A gas controller needs a housing over its valve and electronics, carrying the control panel and cable connector. Measure from the middle of its rim, x along the body.

- Stands on a top of 80 × 29 mm. Side screws, M2 countersunk, at x ±35, 4.2 mm up, enter brackets 25.7 mm wide.
- A magnet at x +18 reaches 42.5 mm up and gives off 1.75 W.
- Connector in the end at −x: male DE-9, upright, 21.5 mm up, posts 24.99 mm apart, flange inside.
- Panel centred at x −15.7: a flush keypad sheet 44 × 25 × 0.6 mm. Under it, 3.1 mm off centre, a lens rim 33.6 × 11.7 × 1 mm, and three keys at 10.2 mm pitch, 7.8 mm to the other side.
- Display board: upper face 37.1 mm up; 2.2 mm tapping screws at ±18.7 and ±9.2 mm from the panel's centre.
- Indoors, 0 to 50 °C; 2,000 a year.

So many mounts and openings in one shell suit a moulding, and 2,000 a year share the tool. PC-ABS is tough and stands the coil's warmth.

The magnet sets the height: 42.5 mm, 0.7 mm of air and a 1.8 mm top make 45 mm. The rim is 79.6 × 28.8 mm, just inside the body's edge. Side walls are 1.5 mm with 0.5 degrees of draft.

The top is thicker because the keypad's recess takes 0.6 mm of it and leaves 1.2 mm. Four 4.4 mm bosses hang down to 37.1 mm; their 1.75 mm holes take the tapping screws and also keep the plastic from piling up.

Warm air leaves by nine slots in the top near the magnet and enters by twelve in the front wall beside it. All are 1.1 mm wide.

The top openings form in the direction of pull. The side slots, countersinks and connector opening do not, so three slides make them. The connector's flange lies against the inside of the end wall, held by its posts through two 3.2 mm holes.

The model, in CadQuery:

```python
"""Cover."""

from math import radians, tan
import cadquery as cq

ROOT_R = 0.5
M2_CLEAR = 2.4
COVER_L, COVER_W, COVER_H, WALL, DRAFT, COVER_R, TOP_R = 79.6, 28.8, 45, 1.5, 0.5, 1.6, 1
TOP_WALL = 1.8
SLOT_W, SLOT_PITCH = 1.1, 2.6
TOP_SLOTS, TOP_SLOT_L, TOP_SLOT_X = 9, 13.2, 22.4
SIDE_SLOTS, SIDE_SLOT_L, SIDE_SLOT_X, SIDE_SLOT_Z = 12, 20, 21.7, 22.2
COVER_SCREW_X, COVER_SCREW_Z, SINK_D, SINK_RIM = 35, 4.2, 4, 0.2
COVER_SCREW_Y = COVER_W / 2 - COVER_SCREW_Z * tan(radians(DRAFT))
COVER_SCREWS = [
    cq.Location((0, 0, 0), (0, 0, 1), a) * cq.Location((x, -COVER_SCREW_Y, COVER_SCREW_Z))
    for a in (0, 180)
    for x in (-COVER_SCREW_X, COVER_SCREW_X)
]
PANEL_X, OVERLAY_L, OVERLAY_W, OVERLAY_R, RECESS_PLAY = -15.7, 44, 25, 0.5, 0.3
OVERLAY_T = 0.6
WINDOW_Y, WINDOW_L, WINDOW_W = 3.1, 31.2, 9.3
LENS_LAP = 1.2
GATE_ROOM = 0.7
KEY_Y = -7.8
KEY_PITCH = 10.2
KEY_R = 1.2
KEYS = [(i * KEY_PITCH, KEY_Y) for i in (-1, 0, 1)]
KEY_HOLE = (9, 7, KEY_R)
PANEL_BOARD_TOP = 37.1
BOSSES, BOSS_D, BOSS_HOLE, BOSS_DEPTH = [(x, y) for x in (-18.7, 18.7) for y in (-9.2, 9.2)], 4.4, 1.75, 5.6
DSUB_Z = 21.5
POST_PITCH = 24.99
SHELL_L = 16.92
SHELL_W = 8.36
SHELL_R = 2.6
SHELL_T = 0.5
POST_CLEAR = 3.2
POSTS = [(-POST_PITCH / 2, 0), (POST_PITCH / 2, 0)]
END_WALL = cq.Plane(
    cq.Location((WALL - COVER_L / 2, 0, 0), (0, 1, 0), DRAFT)
    * cq.Plane((0, 0, DSUB_Z), (0, 0, -1), (-1, 0, 0)).location
)


def d_shape(grow):
    """The inside of the plug's shell, grown all round; the flanks lean 10 degrees and the wide side faces the cover's -y."""
    x, y = SHELL_L / 2 - SHELL_R, SHELL_W / 2 - SHELL_R
    short = x - 2 * y * tan(radians(10))
    return (
        cq.Workplane(END_WALL)
        .polyline([(-short, -y), (short, -y), (x, y), (-x, y)])
        .close()
        .offset2D(SHELL_R + grow)
    )


def cover_form(inset, height):
    """The cover's skin, or with the wall as inset its inside."""
    return (
        cq.Workplane("XY")
        .rect(COVER_L - 2 * inset, COVER_W - 2 * inset)
        .extrude(height, taper=DRAFT)
        .edges("not(<Z or >Z)")
        .fillet(max(COVER_R - inset, ROOT_R + 0.1))
        .faces(">Z")
        .edges()
        .fillet(max(TOP_R - inset, ROOT_R))
    )


top = (PANEL_X, 0, COVER_H)
boss_ends = (PANEL_X, 0, PANEL_BOARD_TOP)

p = cover_form(0, COVER_H).cut(cover_form(WALL, COVER_H - TOP_WALL))

bosses = (
    cq.Workplane("XY", origin=boss_ends)
    .pushPoints(BOSSES)
    .circle(BOSS_D / 2)
    .extrude(COVER_H - WALL / 2 - PANEL_BOARD_TOP, taper=-DRAFT)
)
p = p.union(bosses)
p = (
    p.edges("%CIRCLE")
    .filter(lambda e: abs(e.Center().z - (COVER_H - TOP_WALL)) < 0.01 and e.radius() > BOSS_D / 2)
    .fillet(ROOT_R)
)
p = p.cut(cq.Workplane("XY", origin=boss_ends).pushPoints(BOSSES).circle(BOSS_HOLE / 2).extrude(BOSS_DEPTH))

# recess for the overlay
recess = (
    cq.Workplane("XY", origin=top)
    .rect(OVERLAY_L + RECESS_PLAY, OVERLAY_W + RECESS_PLAY)
    .extrude(-OVERLAY_T)
    .edges("|Z")
    .fillet(OVERLAY_R)
)
p = p.cut(recess)

# lens, keys and top vents
lens = (
    cq.Workplane("XY", origin=top)
    .center(0, WINDOW_Y)
    .rect(WINDOW_L + 2 * (LENS_LAP + GATE_ROOM), WINDOW_W + 2 * LENS_LAP + RECESS_PLAY)
    .extrude(-TOP_WALL)
    .edges("|Z")
    .fillet(LENS_LAP)
)
key_l, key_w, key_r = KEY_HOLE
keys = (
    cq.Workplane("XY", origin=top)
    .pushPoints(KEYS)
    .rect(key_l, key_w)
    .extrude(-TOP_WALL)
    .edges("|Z")
    .fillet(key_r)
)
top_vents = (
    cq.Workplane("XY", origin=(TOP_SLOT_X, 0, COVER_H))
    .rarray(1, SLOT_PITCH, 1, TOP_SLOTS)
    .rect(TOP_SLOT_L, SLOT_W)
    .extrude(-TOP_WALL)
)
p = p.cut(lens).cut(keys).cut(top_vents)

side_vents = (
    cq.Workplane("XZ", origin=(SIDE_SLOT_X, 0, SIDE_SLOT_Z))
    .rarray(1, SLOT_PITCH, 1, SIDE_SLOTS)
    .rect(SIDE_SLOT_L, SLOT_W)
    .extrude(COVER_W)
)
p = p.cut(side_vents)

posts = cq.Workplane(END_WALL).pushPoints(POSTS).circle(POST_CLEAR / 2)
for wire in d_shape(SHELL_T + 0.3).vals() + posts.vals():
    start = wire.translate(cq.Vector(2 * WALL, 0, 0))
    p = p.cut(cq.Solid.extrudeLinear(start, [], cq.Vector(-4 * WALL, 0, 0)))

# countersunk screw hole, going in along +y
screw = (
    cq.Workplane("XY")
    .polyline([
        (0, -1),
        (SINK_D / 2, -1),
        (SINK_D / 2, SINK_RIM),
        (M2_CLEAR / 2, SINK_RIM + (SINK_D - M2_CLEAR) / 2),
        (M2_CLEAR / 2, SINK_RIM + WALL),
        (0, SINK_RIM + WALL),
    ])
    .close()
    .revolve(360, (0, 0, 0), (0, 1, 0))
)
for place in COVER_SCREWS:
    p = p.cut(cq.Workplane(obj=screw.val().moved(place)))

result = p
```
